A servo rotor of about 0.4 kg runs at up to 5000 rpm and needs a ring at each end from which metal can be drilled to balance it, or 60,000 rings a year. Each sits on a 16.04 mm shaft seat, the front one against a 19 mm collar placed to suit it, and meets the end of a magnet-covered steel core, whose face is the datum: at the core's rear end, pegs of 1.5 mm diameter stand 0.25 mm out of it at a radius of 10.6 mm, magnets end there between radii 13.2 and 16.4 mm, the stator's bore is 34 mm, and the next fixed part is 4.5 mm away.

The ring touches magnet ends of opposite polarity. Steel there would short-circuit part of their flux, so the material must be non-magnetic. Brass also loses about three times as much mass per drilled hole as aluminium. It turns quickly from tube.

Outside diameter is 32 mm, 1 mm a side clear of the stator's bore and close to the largest useful radius. Thickness is 3.5 mm, leaving 1 mm to the fixed part. A hole 3 mm wide and 2 mm deep at a radius of 14 mm removes 0.12 g, or 1.7 g mm. That moves the centre of a 0.4 kg rotor by about 4 µm.

The 16 mm bore presses onto the seat with 0.04 mm. A recess of 24 mm diameter and 0.4 mm depth clears the pegs, so the ring seats on its outer rim. Chamfers of 0.3 mm lead it onto the shaft.

The part in FreeCAD (millimetres):

```python
"""Balance ring. z = 0 is the face away from the core; the recessed face at z = BALANCE_T meets the core."""

import FreeCAD as App
import Part
from FreeCAD import Vector

LEAD = 0.3  # lead-in chamfer
CORE_BORE = 16
BALANCE_D, BALANCE_T = 32, 3.5  # with them the rotor has 0.43 kg cm2
BALANCE_RECESS_D, BALANCE_RECESS = 24, 0.4  # room for the last sheet's pegs


def drawn(points):
    """A closed outline of (radius, z)."""
    corners = [Vector(r, 0, z) for r, z in points]
    return Part.Face(Part.makePolygon(corners + corners[:1]))


BALANCE_BORE_CUT = [
    (BALANCE_RECESS_D / 2, BALANCE_T), (BALANCE_RECESS_D / 2 - BALANCE_RECESS, BALANCE_T - BALANCE_RECESS),
    (CORE_BORE / 2 + LEAD, BALANCE_T - BALANCE_RECESS), (CORE_BORE / 2, BALANCE_T - BALANCE_RECESS - LEAD)]

ring = drawn([
    (CORE_BORE / 2, LEAD), (CORE_BORE / 2 + LEAD, 0),
    (BALANCE_D / 2 - LEAD, 0), (BALANCE_D / 2, LEAD),
    (BALANCE_D / 2, BALANCE_T - LEAD), (BALANCE_D / 2 - LEAD, BALANCE_T),
    *BALANCE_BORE_CUT,
]).revolve(Vector(0, 0, 0), Vector(0, 0, 1), 360)

result = ring
Part.show(result)
```
